A toy robot's drive wheel needs a centre that joins a soft tyre to its axle and closes the wheel's outer side; z runs outward from the tyre's inner face. The tyre is 22.5 mm wide, with a bore that widens at 1.2° to 24.6 mm radius at z = 21, a stop shoulder at z = 2.2, four keys 5 mm wide that reach in to 22.4 mm radius and up to z = 4.4, and four pockets below z = 21, midway between the keys; the 3 mm knurled steel axle ends at z = 17 and gives up to 0.16 N m at stall. The leg fills the inside out to 19.6 mm radius as far as z = 4, and a 6 mm bearing tube goes on to z = 9.2, the whole wheel may reach z = 30, a child may pull on it with 67 N, and we need 200,000 a year.

Torque reaches the hub at a small radius: 0.16 N m on a 3 mm axle is 107 N at its surface. The boss therefore presses over about 7 mm of the axle, in a 2.96 mm bore with a chamfered mouth. It starts at z = 9.5, just clear of the bearing tube.

ABS takes the press fit and moulds the whole piece in one shot, as a cup open toward the leg. The rim follows the tyre's taper and has four slots for the keys, which see only 0.16 / 0.0237 = 7 N together. Four barbs stand 0.6 mm proud and snap into the tyre's pockets, so the tyre needs no glue. One of them takes the gate, where the tyre hides its mark.

The face is domed to z = 24, about 1.5 mm thick, and 2 mm in the middle over the bore. Six 1 mm ribs tie boss, dome and rim together and stop at z = 16, well outside the leg. The 67 N pull on the pressed joint is still to be tested.

The model, in CadQuery:

```python
"""Hub."""

import math
import cadquery as cq

DRAFT = 1.2
FINE_DRAFT = 0.6
PLAY = 0.1
ROD_D = 3
SHAFT_TIGHT = 0.04
WHEEL_X = 46
TYRE_R = 30
TYRE_W = 22.5
TYRE_BORE_R = 24.6
RIM_TOP = 21
RIM_BARB = 0.6
TYRE_LIP = 2.2
TYRE_KEYS = 4
HUB_DOME, HUB_BOSS_Z, HUB_RIBS = 24, 9.5, 6
AXLE_X, AXLE_L = 38, 25


def tan(degrees):
    return math.tan(math.radians(degrees))


def post(d, start, end, draft):
    """A round post or hole, d across at its start and narrowing by the draft."""
    length = abs(end - start)
    way = cq.Vector(0, 0, 1 if end > start else -1)
    return cq.Workplane(obj=cq.Solid.makeCone(d / 2, d / 2 - length * tan(draft), length, cq.Vector(0, 0, start), way))


def turned(corners):
    """Corners (r, z) revolved about z."""
    return cq.Workplane("XZ").polyline(corners).close().revolve(360, (0, 0, 0), (0, 1, 0))


def tyre_bore(z):
    return TYRE_BORE_R - (RIM_TOP - z) * tan(DRAFT)


def tyre_keys(play):
    return (
        cq.Workplane("XY", origin=(0, 0, TYRE_LIP - 0.5))
        .polarArray(TYRE_BORE_R - 0.85, 45, 360, TYRE_KEYS)
        .rect(2.7, 5 + 2 * play)
        .extrude(2.7 + play)
    )


def rim_barbs():
    """They snap into pockets in the tyre's bore and keep it on the hub"""
    tip = TYRE_BORE_R + RIM_BARB
    barb = (
        cq.Workplane("XZ")
        .polyline([(TYRE_BORE_R - 0.5, RIM_TOP - 2.4), (tip, RIM_TOP - 0.5), (tip, RIM_TOP), (TYRE_BORE_R - 0.5, RIM_TOP)])
        .close()
        .revolve(16, (0, 0, 0), (0, 1, 0))
    )
    return [barb.rotate((0, 0, 0), (0, 0, 1), 360 * k / TYRE_KEYS - 8) for k in range(TYRE_KEYS)]


inside = TYRE_BORE_R - 1.7

# rim and domed face
hub = (
    cq.Workplane("XZ")
    .moveTo(inside - 0.3, RIM_TOP - 0.4)
    .lineTo(inside, TYRE_LIP)
    .lineTo(tyre_bore(TYRE_LIP) - 0.4, TYRE_LIP)
    .lineTo(tyre_bore(TYRE_LIP + 1), TYRE_LIP + 1)
    .lineTo(TYRE_BORE_R, RIM_TOP)
    .lineTo(TYRE_BORE_R - PLAY, TYRE_W)
    .lineTo(21, TYRE_W + 0.4)
    .lineTo(19.5, TYRE_W - 0.6)
    .radiusArc((5, HUB_DOME - 0.5), -90)
    .lineTo(4.4, HUB_DOME)
    .lineTo(0, HUB_DOME)
    .lineTo(0, HUB_DOME - 2)
    .lineTo(5, HUB_DOME - 2)
    .radiusArc((20, TYRE_W - 2.1), 90)
    .close()
    .revolve(360, (0, 0, 0), (0, 1, 0))
)

hub = hub.union(post(6.8, HUB_DOME - 1, HUB_BOSS_Z, DRAFT))
for barb in rim_barbs():
    hub = hub.union(barb)

rib_length, rib_height = inside + 0.4 - 2.5, HUB_DOME - 16
g = rib_height * tan(FINE_DRAFT)
rib = (
    cq.Workplane("XY", origin=(2.5 + rib_length / 2, 0, 16))
    .rect(rib_length, 1)
    .workplane(offset=rib_height)
    .rect(rib_length + 2 * g, 1 + 2 * g)
    .loft(ruled=True)
    .intersect(turned([(0, 0), (TYRE_R, 0), (TYRE_R, RIM_TOP - 0.2), (20, RIM_TOP + 0.2), (5, HUB_DOME - 1.2), (0, HUB_DOME - 1.2)]))
)
for k in range(HUB_RIBS):
    hub = hub.union(rib.rotate((0, 0, 0), (0, 0, 1), 360 * k / HUB_RIBS))

shaft = (
    cq.Workplane("XY", origin=(0, 0, HUB_BOSS_Z))
    .circle((ROD_D - SHAFT_TIGHT) / 2)
    .extrude(AXLE_X + AXLE_L - WHEEL_X - HUB_BOSS_Z)
)
hub = (
    hub.cut(shaft)
    .cut(post(ROD_D - 0.8, HUB_BOSS_Z, HUB_DOME - 2, 1))
    .cut(post(ROD_D + 0.8, HUB_BOSS_Z, HUB_BOSS_Z + 0.6, 45))
    .cut(tyre_keys(PLAY))
)

result = hub
```
